The rear bay on each side of a dispensing machine's cabinet needs a closure that keeps hands away from the glue lines and the mains wiring, and that comes off for service. The bay is an opening 590 wide and 505 high between frame bars. Four fixing blocks with M4 threads sit in it, 213.75 to each side of the opening's middle and 242.5 above and below it; their seats lie 1.2 mm behind the frame's outer face, and but for screw heads nothing may stand proud of that face. The closure carries only itself, must take a protective earth connection, and gets wiped free of silicone. 80 are needed a year.

A flat sheet is enough, since it only closes a hole and bears no load. It is 1.2 mm thick, which brings its face flush with the frame on the blocks' seats. At 588 x 503 it leaves a 1 mm gap all round, so it drops in without rubbing and no finger gets past. The corners have a 2 mm radius.

DC01 steel is cut by laser and powder coated. Steel lets an earth stud be welded to the inside before coating, which aluminium this thin would not take as easily. The four 4.5 mm holes give the M4 screws 0.25 mm of play each way, less than the gap round the edge. The sheet weighs 2.8 kg, so one person can hold it while starting the screws. With no folded rim it gives when a knee pushes it, which I accept for a screwed cover.

CAD program (build123d, mm):

```python
"""Side panel."""

from build123d import *

DEPTH = 1300
PROFILE = 40
POST_L = 585
SIDE_RAIL_L = DEPTH - 2 * PROFILE
OPENING_H = POST_L - 2 * PROFILE
SHEET, PANEL_GAP, PANEL_EDGE, PANEL_R = 1.2, 1, 10, 2
SIDE_BAY_W = (SIDE_RAIL_L - PROFILE) / 2
CLEAR = {3: 3.4, 4: 4.5, 5: 5.5, 6: 6.6, 8: 9}
UP = (0, 0, 1)
BOTH = (-1, 1)
CUT = Mode.SUBTRACT


def at(point, way=UP, along=None):
    return Plane(origin=point, z_dir=way, x_dir=along).location


def spots(points, way=UP, along=None):
    return [at(p, way, along) for p in points]


def pegs(points, way, d, length, mode=Mode.ADD):
    with Locations(*spots(points, way)):
        Cylinder(d / 2, length, align=(Align.CENTER, Align.CENTER, Align.MIN), mode=mode)


def drill(points, way, d, depth):
    """Holes into the face that looks along way."""
    pegs(points, -Vector(way), d, depth, CUT)


def plate(w, h, r, z, middle=(0, 0), mode=Mode.ADD):
    with BuildSketch(Plane.XY.offset(min(z))) as outline:
        with Locations(middle):
            RectangleRounded(w, h, r)
    extrude(outline.sketch, amount=abs(z[1] - z[0]), mode=mode)


def panel_screws(width, shares, sides=False):
    x, y = width / 2 - PANEL_EDGE, OPENING_H / 2 - PANEL_EDGE
    return [(k * x, s * y) for s in BOTH for k in shares] + [(s * x, 0) for s in BOTH if sides]


SIDE_SCREWS = panel_screws(SIDE_BAY_W, (-0.75, 0.75))


def panel(width, screws):
    plate(width - 2 * PANEL_GAP, OPENING_H - 2 * PANEL_GAP, PANEL_R, (0, SHEET))
    drill([(x, y, SHEET) for x, y in screws], UP, CLEAR[4], SHEET)


with BuildPart() as sheet:
    panel(SIDE_BAY_W, SIDE_SCREWS)

result = sheet.part
```
